- The pivot on which a knuckle of a robot's hand swings, between the two halves of the hand's case.
- Datum: the case's mid-plane, x = 0.
- Knuckle: 30 wide, bore 5.00, swinging through 47° and carrying about 140 N across the pivot.
- Case: bosses at x = ±15.1, each with a Ø5 seat that ends at ±16.6.
- An M3 screw runs through the pivot and pulls the case's halves together. The knuckle must stay free however tight the screw is.
- Coffee and steam get in. Nobody greases it in service.
- Two in each hand, 3,000 a year.

If the screw pulled the case straight onto the knuckle, the knuckle would jam. So the sleeve is 33.2 mm long, from seat to seat, and takes the clamping itself. The knuckle keeps 0.1 mm of play at each side.

It needs a smooth outside that does not rust, and a long, narrow hole: more than ten times as deep as it is wide. 303 stainless drills far more easily than 304, which decides the grade. It is faced and drilled in a collet, then ground outside to Ø4.97, 0.03 mm under the knuckle's bore.

The hole is Ø3.2, just enough for the M3 screw. That leaves a wall of almost 0.9 mm for the clamping force. Each end sits 1.5 mm deep in the case, where the knuckle's load gives 140 / (2 × 1.5 × 5) = 9 MPa.

The part in OpenSCAD (millimetres):

```openscad
// Pivot sleeve. Its length runs along z here, which is x in the case; z = 0 is the case's mid-plane.

$fn = 96;

SLEEVE = 5;
RUN = 0.03;
SLEEVE_BORE = 3.2;
SLEEVE_FLOOR = 16.6;  // the screw clamps the case on it, and the knuckle keeps its end play
eps = 0.01;

module pivot_sleeve() {
    difference() {
        cylinder(d = SLEEVE - RUN, h = 2 * SLEEVE_FLOOR, center = true);
        cylinder(d = SLEEVE_BORE, h = 2 * (SLEEVE_FLOOR + eps), center = true);
    }
}

pivot_sleeve();
```
